Between the two gear stages of a rover's flipper drive runs a short shaft with a slip clutch on it. Ten a year.

Set zero at the middle of the gear that it drives: module 2, 27 teeth, 22 mm face, profile shift -0.3, at 40 mm centres. Needle bearings for a 20 mm journal sit at 13.1 to 23.1 mm on both sides, and 1 mm thrust washers go between them and your teeth. The clutch stack occupies 28.1 to 60.3 on one side. Its two 5 mm plates must turn with the shaft, while a gear between them spins on a 20 mm bush. An M10 screw in the shaft's end squeezes the stack's springs with 5.4 kN.

The clutch slips at 63 N m, so landings reach that often. Teeth and needles are greased; the clutch runs dry.

Forty millimetre centres with 27 teeth leave 13 for the shaft. So few would be undercut, so they get a profile shift of +0.3, which matches the gear's -0.3 and keeps the centres.

At 63 N m the tooth force is 63 / 0.013 = 4.8 kN, so I cut the teeth into the shaft itself and case-harden it in 16MnCr5. They are 24 mm wide, 1 mm over the gear at each side, and their ends bear on the thrust washers. The needles run straight on the ground, hardened 20 mm journals.

From 28.1 mm on, two flats 16 mm apart turn the clutch plates, and the round parts left between them carry the bush. This end stays unhardened, so the M10 thread isn't brittle. The shaft stops at 60.0 mm, 0.3 short of the stack, so the screw presses the springs and not the shaft. It is turned from bar and drilled through at 8.5 mm, which is also the thread's core.

The part in CadQuery (millimetres):

```python
"""Layshaft."""

import math
import cadquery as cq

LEAD_IN = 0.5
END_GAP = 0.3
SHAFT_THREAD = {10: 17}
FIRST = dict(face=14)
LAST = dict(m=2, pinion=13, face=22, shift=0.3, backlash=0.15)
FLIPPER_BOX = dict(shaft=20, bore=8.5, washer=2, play=0.1, plate=10, boss=4)
CLUTCH = dict(plate=5, lining=1.5, flats=16)
DISC_SPRING = dict(fitted=2.6)


def polar(r, degrees):
    return (r * math.cos(math.radians(degrees)), r * math.sin(math.radians(degrees)))


def involute(m, teeth, backlash, shift=0):
    """A 20 degree gear's outline, with a tooth on +x."""
    pitch, pressure = m * teeth / 2, math.radians(20)
    base, tip, root, step = pitch * math.cos(pressure), pitch + (1 + shift) * m, pitch - (1.25 - shift) * m, 360 / teeth

    def roll(angle):
        return math.tan(angle) - angle

    def half(r):
        return math.degrees((math.pi / 2 + 2 * shift * math.tan(pressure)) / teeth - backlash / 2 / pitch + roll(pressure) - roll(math.acos(min(base / r, 1))))

    low = root + 0.45 * m
    middle = (low + tip) / 2
    foot = min(half(low) + math.degrees(0.3 * m / root), step / 2 - 0.2)
    fillet = 0.7 * half(low) + 0.3 * foot
    outline = cq.Workplane("XY").moveTo(*polar(root, -foot))
    for k in range(teeth):
        at = lambda r, angle: polar(r, k * step + angle)
        outline = (
            outline
            .threePointArc(at(root + 0.15 * m, -fillet), at(low, -half(low)))
            .threePointArc(at(middle, -half(middle)), at(tip, -half(tip)))
            .threePointArc(at(tip, 0), at(tip, half(tip)))
            .threePointArc(at(middle, half(middle)), at(low, half(low)))
            .threePointArc(at(root + 0.15 * m, fillet), at(root, foot))
            .threePointArc(at(root, step / 2), at(root, step - foot))
        )
    return outline.close()


BOX_IN = LAST["face"] / 2 + FLIPPER_BOX["washer"] + FLIPPER_BOX["play"]
BOX_OUT = BOX_IN + FLIPPER_BOX["plate"]
CLUTCH_Z = BOX_OUT + FLIPPER_BOX["boss"] + 1
FIRST_Z = CLUTCH_Z + CLUTCH["plate"] + CLUTCH["lining"]
SPRING_Z = FIRST_Z + FIRST["face"] + CLUTCH["lining"] + CLUTCH["plate"]
LAYSHAFT_END = SPRING_Z + 2 * DISC_SPRING["fitted"] - END_GAP
LAYSHAFT_TEETH = LAST["face"] / 2 + 1

d = FLIPPER_BOX["shaft"]
shaft = (
    cq.Workplane("XY", origin=(0, 0, -BOX_OUT))
    .circle(d / 2)
    .extrude(BOX_OUT + LAYSHAFT_END)
    .faces("<Z or >Z")
    .edges()
    .chamfer(LEAD_IN)
)
pinion = involute(LAST["m"], LAST["pinion"], LAST["backlash"], shift=LAST["shift"]).extrude(LAYSHAFT_TEETH, both=True)
flats = (
    cq.Workplane("XY", origin=(0, 0, CLUTCH_Z))
    .rarray(1, CLUTCH["flats"] + d, 1, 2)
    .rect(d, d)
    .extrude(LAYSHAFT_END - CLUTCH_Z)
)

# The thread at its major diameter
result = (
    shaft
    .union(pinion)
    .cut(flats)
    .faces(">Z")
    .workplane(origin=(0, 0, LAYSHAFT_END))
    .cboreHole(FLIPPER_BOX["bore"], 10, SHAFT_THREAD[10])
)
```
